A small flow sensor in a drone's spray line needs a fixed place in the landing gear. Sizes in mm from the skid's axis midway between the legs: x along the skid, v up the legs.
- Sensor: round, 30 across, 25 g, on the inner side. Two M3 screws reach it from outside at x −52, v 141 and 159. Two 8 mm hoses pull on it lightly.
- Below, a 14 mm cross tube runs along x at v 90. One clamp at x −52 presses the bracket to the tube's inner side with M3 screws from outside at v 75 and 105. The clamp alone doesn't stop it from turning round the tube.
- Above, a tank rail offers an M4 screw at (−18, 254), in a seat 18.5 wide whose floor is 2 mm further in than the tube's inner side.
- Spray mist and daily hosing.
- Quantity: 60 a year.

The weight is nothing; the hoses are what would twist a bracket round its tube. So it reaches from the clamp up to the rail and is held at both ends.

The two faces differ by 2 mm in depth, which is just one sheet thickness. A flat 2 mm piece of 6061-T6, laser-cut, meets both without bending.

A straight stalk, 14 mm wide, rises at x −52 and holds both the clamp's screws and the sensor's. Above the sensor a 12 mm strut slants 34 mm across and 59 mm up toward the rail, and ends in a tab 18 mm wide that fits the seat with 0.5 mm of play. A full plate would only add weight and catch spray.

The clamp's screws go into self-clinching nuts in 4.2 mm holes, with 4.9 mm of metal on either side. The sensor has its own threads, so it needs plain 3.4 mm holes.

Spray and daily hosing would pit bare aluminium round the stainless nuts, so the bracket is anodised before they are pressed in.

The model, in build123d:

```python
"""Sensor bracket."""

from build123d import *

CLEAR = {3: 3.4, 4: 4.5, 5: 5.5}  # clearance holes of metric screws
CLINCH_HOLE = 4.2  # seat of a self-clinching M3 nut
SHEET = 2
RUNG_V = 90
RAIL_V = 254
CAP_CLAMP_PITCH = 30
RAIL_H = 20
STALK_W = 14
TAB_X = 18
TAB_W = 18
METER_X = -52
METER_V = 150
METER_D = 30


def stalk(x, top):
    """The foot by which a plate stands on a rung, up to the height top."""
    bottom = RUNG_V - CAP_CLAMP_PITCH / 2 - STALK_W / 2
    with BuildSketch() as s:
        with Locations((x, (top + bottom) / 2)):
            SlotOverall(top - bottom, STALK_W, rotation=90)
        with Locations((x, RUNG_V)):
            with GridLocations(0, CAP_CLAMP_PITCH, 1, 2):
                Circle(CLINCH_HOLE / 2, mode=Mode.SUBTRACT)
    return s.sketch


def tab(x, bottom):
    """What hangs a plate on a tank rail; its lower end is rounded about the height bottom."""
    with BuildSketch() as s:
        SlotCenterPoint((x, (bottom + RAIL_V) / 2), (x, RAIL_V), TAB_W)
        with Locations((x, RAIL_V)):
            Circle(CLEAR[4] / 2, mode=Mode.SUBTRACT)
    return s.sketch


METER_SCREWS = (-9, 9)

foot, head = Vector(METER_X, METER_V + METER_D / 2), Vector(-TAB_X, RAIL_V - 1.5 * RAIL_H)
with BuildPart() as p:
    with BuildSketch():
        add(stalk(METER_X, foot.Y + STALK_W / 2))
        SlotCenterPoint((foot + head) / 2, head, STALK_W - 2)
        add(tab(head.X, head.Y))
        with Locations(*[(METER_X, METER_V + v) for v in METER_SCREWS]):
            Circle(CLEAR[3] / 2, mode=Mode.SUBTRACT)
    extrude(amount=SHEET)

result = p.part
```
